Each wing of our drone carries a rotor boom below it. Where the boom crosses the rear spar, a fitting must join the two. Datum: the boom's axis.

The boom is a 20 mm carbon tube running fore and aft. The spar is a 10 mm carbon tube, crossing at right angles 17 mm above. From below, a cap 19 mm long closes round the boom's lower half; its face ends 0.3 mm below the axis, and it has clearance holes for M3 screws 14.5 mm to each side. The boom must come off for service, the spar never.

The wing's upper surface is 32 mm above the axis, and at least 4 mm of foam must stay there.

With only one rotor pulling its full 35 N, the boom pushes up here with 135 N or pulls down with 114 N. We make 2,000 a year, two per aircraft.

Seen along the boom, this fitting has one constant profile: a half-round seat, two ears and an upright web. So it is sawn from an extruded aluminium 6061-T6 bar in 19 mm lengths, then cross-bored and tapped.

The web is 14 mm wide and ends 24 mm above the boom's axis, which keeps well clear of the upper skin. The spar is glued in a 10.05 mm bore. The boom's load presses across the spar, on 10 x 14 = 140 mm², so 135 N gives about 1 MPa, which glue and metal bear easily. About 2 mm of metal stays between spar and boom, and 2 mm above the spar.

The ears reach 7 mm above the axis and have M3 threads for the cap. Their faces stop 0.3 mm above the axis. With the cap's own 0.3 mm that leaves a gap of 0.6 mm, so the screws squeeze the tube before the faces meet.

The part in CadQuery (millimetres):

```python
"""Rear saddle. The origin lies on the boom's axis, under the spar; y is up and z runs along the boom."""

import cadquery as cq

REAR_SPAR = (475, 153, 10, 920)
BOOM_Z = 136
BOOM_D = 20
CLAMP_GAP, CLAMP_SCREW_X, CLAMP_HALF, SADDLE_HALF, SADDLE_EAR, CAP_LONG = 0.3, 14.5, 18.5, 7, 7, 19


def both_sides(points):
    """Corners of the half at +x, completed about x = 0."""
    return points + [(-x, y) for x, y in points[::-1]]


def saddle_top(spar):
    return spar[1] + spar[2] / 2 + 2


def saddle_length(spar):
    return max(spar[2] + 6, CAP_LONG)


def saddle(spar):
    _, z, d, _ = spar
    corners = [(CLAMP_HALF, CLAMP_GAP), (CLAMP_HALF, SADDLE_EAR), (SADDLE_HALF + 4.5, SADDLE_EAR), (SADDLE_HALF, SADDLE_EAR + 4.5),
               (SADDLE_HALF, saddle_top(spar) - BOOM_Z)]
    body = (
        cq.Workplane("XY")
        .polyline(both_sides(corners))
        .close()
        .extrude(saddle_length(spar) / 2, both=True)
        .edges("|Z")
        .edges("not <Y")
        .fillet(1)
    )
    boom = cq.Workplane("XY").circle(BOOM_D / 2).extrude(saddle_length(spar), both=True)
    spar_bore = cq.Workplane("YZ").center(z - BOOM_Z, 0).circle((d + 0.05) / 2).extrude(20, both=True)
    screws = (
        cq.Workplane("XZ")
        .pushPoints([(CLAMP_SCREW_X, 0), (-CLAMP_SCREW_X, 0)])
        .circle(3 / 2)
        .extrude(-(SADDLE_EAR + 0.1))
    )
    return body.cut(boom).cut(spar_bore).cut(screws)


result = saddle(REAR_SPAR)
```
